Close the open ends of a drone's landing runners, so that mud and water stay out and no sharp edge is left. Each end is a tube of 20 mm outside and 16 mm inside diameter, cut square. A foam sleeve covers the tube and runs 2 mm past its end face, and the closure should finish flush with it. There is no load beyond knocks in handling and dragging over the ground. With four to an aircraft, the shop makes 1,200 a year.

With no real load, this only has to fit, stay in and not corrode against the tube. I turn it from phenolic rod, which is light, takes glue well and sets up no galvanic couple in wet grass.

The stem is 15.8 mm across and 12 mm long, which leaves 0.1 mm all round for adhesive, and a 1 mm chamfer starts it into the bore. The head is 2 mm thick, so it ends level with the foam. At 19.8 mm it covers the tube's cut edge yet stays just inside its outline, so the sleeve slides over without catching. A 0.5 mm chamfer takes off the outer corner.

The part in CadQuery (millimetres):

```python
"""Skid plug."""

import cadquery as cq

TUBE_D = 20
TUBE_WALL = 2
BUNG_HEAD, BUNG_L = 2, 12

BUNG_D = TUBE_D - 2 * TUBE_WALL - 0.2

bung = cq.Workplane("XY").circle(BUNG_D / 2).extrude(-BUNG_L).faces("<Z").edges().chamfer(1)
head = cq.Workplane("XY").circle((TUBE_D - 0.2) / 2).extrude(BUNG_HEAD).faces(">Z").edges().chamfer(0.5)

result = bung.union(head)
```
